- One sheet of the iron core in a small brushless motor; the core is 4 mm high.
- 8,000 cores a year.
- Datum: the motor's axis.
- Inside: a 4.98 mm tube, with a 6 mm shoulder under the core's foot.
- Outside: twelve magnets turn round it, their faces on an 11.4 mm circle. The gap should be as small as is safe.
- Nine coils, each of 13 turns of 0.22 mm wire, wound through the slots after these and both ends of the core have had a 0.1 mm insulating coat. The bore, the seat on the shoulder and the pole faces stay bare.
- The sheets must line up on a mandrel while they are bonded.
- Speed is 42,000 rpm at full lift, so the field alternates at 4.2 kHz; peak torque is 10 mN m.
- The core runs warm, in open air.

At 4.2 kHz eddy currents are the main worry, and their loss grows with the square of the thickness. I make each sheet 0.2 mm, with about a third of the loss of 0.35 mm sheet, and stack twenty to the 4 mm. The material is electrical steel like M270-35A, but bought 0.2 mm thick, as grade NO20, and stamping is the only sensible way to 160,000 a year.

The outside is 11 mm, which leaves a 0.2 mm gap to the magnets. The bore is 5 mm, a slip fit on the tube. Nine teeth, 1 mm wide, carry the flux into a ring 0.69 mm thick at the middle of each slot's flat floor; the ring takes half a tooth's flux each way, so it has some in hand.

Each tooth ends in a wide shoe. The slots open 0.9 mm, or 0.7 mm once coated, which passes the 0.22 mm wire easily. A 0.7 mm notch in the bore keys the sheets on the mandrel. It sits behind a tooth, where the metal is deepest.

The part in build123d (millimetres):

```python
"""Stator lamination."""

import math
from functools import cache
from build123d import *

ON = (Align.CENTER, Align.CENTER, Align.MIN)
STATOR_D, STATOR_BORE, YOKE_D, TEETH, TOOTH_W, SHOE_T, SLOT_GAP = 11.0, 5.0, 6.5, 9, 1.0, 0.55, 0.9
SHEET_T = 0.2
KEY_NOTCH_D = 0.7


def polar(radius, degrees):
    return radius * math.cos(math.radians(degrees)), radius * math.sin(math.radians(degrees))


def slot_corners():
    """The winding slot that opens along X."""
    half = 180 / TEETH
    flank = lambda radius: polar(radius, half - math.degrees(math.asin(TOOTH_W / 2 / radius)))
    shoe = STATOR_D / 2 - SHOE_T
    upper = [flank(YOKE_D / 2), flank(shoe), (shoe + 0.1, SLOT_GAP / 2), (STATOR_D / 2 + 0.5, SLOT_GAP / 2)]
    return [(x, -y) for x, y in upper] + upper[::-1]


KEY_NOTCH = polar(STATOR_BORE / 2, 180)


@cache
def stator_outline():
    with BuildSketch() as outline:
        Circle(STATOR_D / 2)
        with PolarLocations(0, TEETH):
            Polygon(*slot_corners(), align=None, mode=Mode.SUBTRACT)
    return outline.sketch


with BuildPart() as sheet:
    extrude(stator_outline(), SHEET_T)
    Cylinder(STATOR_BORE / 2, SHEET_T, align=ON, mode=Mode.SUBTRACT)
    with Locations(KEY_NOTCH):
        Cylinder(KEY_NOTCH_D / 2, SHEET_T, align=ON, mode=Mode.SUBTRACT)

result = sheet.part
```
